Design the cover that closes the rear of a servo motor over its encoder and carries the encoder's receptacle. Heights are from the bracket's rear face, along the motor's axis.

- Bracket: octagon about 170 mm across flats, with a round platform Ø92 × 2.5 that centres the cover. Four M4 threads on Ø116 at 45°. An O-ring 92 × 1.5 lies round the platform.
- Encoder: Ø86 at its foot, Ø65 above; its plug and lead reach 48 mm, in a place 20 to 41 mm above the axis. Elsewhere the encoder and its looped harness stay below 41 mm, until the harness rises to the receptacle.
- Receptacle: 25 mm square flange facing rearward, 20 mm below the axis, holes 18.4 mm apart, barrel Ø12.
- Room: 85 mm behind the face, and inside a 174 mm square.
- Coolant splash to IP65, about 110 °C at the encoder's seat, pull of a cable; self-extinguishing.
- 4,000 a year.

Glass-filled PBT in its V0 grade takes the heat and the coolant, and one moulding replaces a cover, a seal carrier and a receptacle plate. Walls are 2.5 mm with 1° of draft; only the ring round the dome's mouth, which holds the seal, is thicker, at 3.7 mm.

A low rim 10 mm high follows the octagon. From it a dome rises to 54 mm, which leaves 51.5 mm inside for the encoder's 48. The dome's mouth is Ø92.3, so the platform centres it. A recess there, 2.1 wide and 1.15 high, squeezes the 1.5 mm O-ring by 23%.

The four screws press on bosses that reach right down to the bracket, so tightening doesn't bend the deck. Eight ribs 1.5 mm thick stiffen the deck between dome and rim and stop 0.5 mm short of the bracket. Under the dome's roof, four 6 mm posts with 2.4 mm pilot holes take tapping screws for the receptacle. They end at 44.5 mm, 3.5 mm clear of the harness's loop. The pilots are blind, so no water gets in along a thread.

The part in CadQuery (millimetres):

```python
"""Rear cover."""

import math
import cadquery as cq

GLAND_W = 2.1
GLAND_H = 1.15
CLEARANCE = {3: 3.4, 4: 4.5, 5: 5.5, 6: 6.6, 8: 9}
BODY_HALF, BODY_CORNER_R = 86, 3  # half the octagon across flats
PLATFORM_D = 92
COVER_RIM_H, COVER_WALL, COVER_DRAFT = 10, 2.5, 1
DOME_H, COVER_PCD, COVER_BOSS_D, COVER_RIB_T = 54, 116, 9, 1.5
COVER_INSIDE_R, COVER_ROOT_R = COVER_WALL / 2, 0.6  # under the deck: at the rim and the dome, and at ribs and bosses
COVER_POST_D, COVER_PILOT_D, COVER_PILOT_DEPTH = 6, 2.4, 8
COVER_RECEPTACLE = (0, -20)
SIGNAL_HOLES = 18.4
SIGNAL_HOLE_D = 12.5


def tan(degrees):
    return math.tan(math.radians(degrees))


def polar(radius, degrees):
    return radius * math.cos(math.radians(degrees)), radius * math.sin(math.radians(degrees))


def turn(point, degrees):
    c, s = polar(1, degrees)
    return point[0] * c - point[1] * s, point[0] * s + point[1] * c


def bolt_circle(diameter, count, start=0):
    return [polar(diameter / 2, start + 360 * k / count) for k in range(count)]


def facing_front(z):
    """A plane across the axis, whose normal points to the shaft's tip."""
    return cq.Plane(origin=(0, 0, z), xDir=(1, 0, 0), normal=(0, 0, -1))


def rounded_polygon(corners):
    """A sketch through (x, y) or (x, y, radius) corners, counterclockwise."""
    points = [c[:2] for c in corners]
    outline = cq.Sketch().polygon(points + points[:1])
    for x, y, radius in (c for c in corners if len(c) == 3):
        corner = cq.selectors.NearestToPointSelector((x, y, 0))
        outline = outline.reset().vertices(corner).fillet(radius)
    return outline.reset()


def revolved(profile):
    """A solid of revolution through corners (r, z) or (r, z, fillet)."""
    return cq.Workplane("XZ").placeSketch(rounded_polygon(profile)).revolve(360, (0, 0, 0), (0, 1, 0))


def octagon(half, radius):
    return rounded_polygon([(*turn((half, half * tan(22.5)), 45 * k), radius) for k in range(8)])


def stud(d, height):
    """A moulded boss that narrows from z = 0 down."""
    return cq.Solid.makeCone(d / 2 - 0.15, d / 2, height, cq.Vector(0, 0, -height))


def core_pin(d, depth, draft):
    """A moulded hole that narrows from z = 0 down."""
    return cq.Solid.makeCone(d / 2 - depth * tan(draft), d / 2, depth, cq.Vector(0, 0, -depth))


def drafted_rib(length, thickness, height, draft):
    """A rib along x from the origin that narrows from z = 0 up."""
    inset = 2 * height * tan(draft)
    return (
        cq.Workplane("XY", origin=(length / 2, 0, 0))
        .rect(length, thickness)
        .workplane(offset=height)
        .rect(length - inset, thickness - inset)
        .loft()
        .val()
    )


def at_each(places, solid):
    """Copies of a solid at the points of a workplane."""
    return places.eachpoint(lambda loc: solid.moved(loc), True)


COVER_SCREWS = bolt_circle(COVER_PCD, 4, 45)
DOME_BORE = PLATFORM_D + 0.3

deck, bore = COVER_RIM_H - COVER_WALL, DOME_BORE / 2
lean, roof = (DOME_H - deck) * tan(COVER_DRAFT), DOME_H - COVER_WALL

cover = (
    cq.Workplane("XY")
    .placeSketch(octagon(BODY_HALF, BODY_CORNER_R + 2))
    .extrude(COVER_RIM_H, taper=COVER_DRAFT)
    .faces(">Z")
    .edges()
    .fillet(2)
)
cover = cover.cut(
    cq.Workplane("XY")
    .placeSketch(octagon(BODY_HALF - COVER_WALL, BODY_CORNER_R))
    .extrude(deck, taper=COVER_DRAFT)
)

# the dome over the encoder
cover = cover.union(
    revolved([
        (0, 0),
        (bore + 3.6, 0),
        (bore + 3.7, deck),
        (bore + 3.7, COVER_RIM_H),
        (bore + COVER_WALL - 0.1, COVER_RIM_H, 1),
        (bore + COVER_WALL - lean, DOME_H, 5),
        (0, DOME_H),
    ])
)
cover = cover.edges().filter(lambda e: abs(e.Center().z - deck) < 0.01).fillet(COVER_INSIDE_R)

# ribs
ribs = at_each(
    cq.Workplane(facing_front(deck)).polarArray(bore + 1, 0, 360, 8),
    drafted_rib(BODY_HALF - bore - 2, COVER_RIB_T, deck - 0.5, 1),
)
bosses = at_each(
    cq.Workplane("XY", origin=(0, 0, deck)).pushPoints(COVER_SCREWS),
    stud(COVER_BOSS_D, deck),
)
cover = cover.union(ribs).union(bosses)
cover = cover.edges().filter(lambda e: abs(e.Center().z - deck) < 0.01).fillet(COVER_ROOT_R)

cover = cover.cut(
    revolved([
        (0, 0),
        (PLATFORM_D / 2 + GLAND_W + 0.05, 0),
        (PLATFORM_D / 2 + GLAND_W, GLAND_H),
        (bore, GLAND_H),
        (bore - lean, roof, 2.5),
        (0, roof),
    ])
)
cover = cover.cut(
    at_each(
        cq.Workplane("XY", origin=(0, 0, COVER_RIM_H)).pushPoints(COVER_SCREWS),
        core_pin(CLEARANCE[4] + 0.2, COVER_RIM_H, 1),
    )
)

receptacle = cq.Workplane("XY", origin=(*COVER_RECEPTACLE, DOME_H))
posts = receptacle.rarray(SIGNAL_HOLES, SIGNAL_HOLES, 2, 2)
cover = (
    cover.union(at_each(posts, stud(COVER_POST_D, COVER_PILOT_DEPTH + 1.5)))
    .cut(at_each(posts, core_pin(COVER_PILOT_D, COVER_PILOT_DEPTH, 0.6)))
    .cut(receptacle.circle(SIGNAL_HOLE_D / 2).extrude(-COVER_WALL))
)

result = cover
```
